- One of two pivots of a model robot's wrist. It is fixed in the knuckle; the wrist head swings ±120° on it. A sensor lead passes along its axis.
- Datum: the knuckle's side face, z outward.
- Knuckle: resin, bored Ø13.91 through the face, which is Ø19. The head's inner side swings past it at z = 1.3.
- On the pivot, outward: a spring stack and shim, bore at least 4.06, together 1.8 long, which press outward with 28 N; then the head's plain bush, bore 4, z = 2.55 to 6.05. A lead guide with a Ø4.2 socket, 2 deep, starts at z = 6.55.
- Lead: Ø1.5, in a PTFE tube of Ø2.5 outside. Inside the knuckle it turns through 90° at R4.6 and runs on at z = -6.2.
- Load: 1.2 N m of twist over pivots 27 mm apart, or 44 N at the bush.
- Dry room; ten a year.

The lead sets the bore and the bush the outside, so the journal is a thin tube: Ø3.94 over a Ø2.4 bore, with 0.77 mm of wall. The bush's middle is 3.55 mm from the flange, so 44 N bends it with 156 N mm, about 30 MPa. Stainless 303 takes that and turns well.

The spring stack needs a firm seat. A Ø16 flange, 0.75 thick, fills the space between the knuckle's face and the springs and spreads their 28 N over the resin.

Behind it a Ø13.86 spigot is bonded into the knuckle. The lead's bend begins 1.6 mm inside the face, within the spigot. A Ø11 recess gives it room there; a narrow bore would press its edge into the bend.

The journal ends at z = 8.55, which fills the guide's socket.

The part in CadQuery (millimetres):

```python
"""Far pin. It is fixed in the knuckle, so the lead lies still in it while the head swings.

z = 0 is the flange's outer face, 0.75 outward from the knuckle's side face.
"""

import cadquery as cq

GAP = 0.5  # between the bush and the lead guide
BUSH_TIGHT = 0.09
BORED_BOND = 0.05
LEAD_IN = 0.3
KNUCKLE_BORE = 14
LINER_SEAT = 2.4
A5_GUIDE_SEAT = 2
A5_SPRING, A5_SPRINGS, A5_SET = (8, 4.2, 0.2, 0.45), 4, 0.125  # 28 N, with the head's give included; the shim is chosen to give this
WRIST_PIN_D = 4
BUSH_FLANGE = (16, 0.75)
BUSH_RUN = 3.5
SHIM = (8, 4.06, 0.5)
FAR_PIN_RECESS, FAR_PIN_FLOOR = 11, 1.5  # gives the lead room for its bend
A5_STACK = A5_SPRINGS * (A5_SPRING[3] - A5_SET)
FAR_BUSH_AT = A5_STACK + SHIM[2]  # from the far pin's flange
A5_GUIDE_AT = FAR_BUSH_AT + BUSH_RUN + GAP
FAR_PIN_L = A5_GUIDE_AT + A5_GUIDE_SEAT


def spin(profile):
    """Revolves (radius, z) corners about z."""
    return cq.Workplane("XZ").polyline(profile).close().revolve(360, (0, 0, 0), (0, 1, 0))


def journal(start, end):
    run = (WRIST_PIN_D - 0.06) / 2
    return [(run, start), (run, end - 0.2), (run - 0.2, end)]


def far_pin_profile():
    """The outside, with z from its flange's outer face toward the bush, and the recess in its spigot."""
    r, (flange, t), recess = (KNUCKLE_BORE - BUSH_TIGHT - BORED_BOND) / 2, BUSH_FLANGE, FAR_PIN_RECESS / 2
    outside = [(r - LEAD_IN, -BUSH_RUN), (r, LEAD_IN - BUSH_RUN), (r, -t), (flange / 2, -t), (flange / 2, 0), *journal(0, FAR_PIN_L)]
    return outside, [(recess + LEAD_IN, -BUSH_RUN), (recess, LEAD_IN - BUSH_RUN), (recess, -FAR_PIN_FLOOR)]


outside, recess = far_pin_profile()
result = spin([*outside, (LINER_SEAT / 2, FAR_PIN_L), (LINER_SEAT / 2, -FAR_PIN_FLOOR), *reversed(recess)])
```
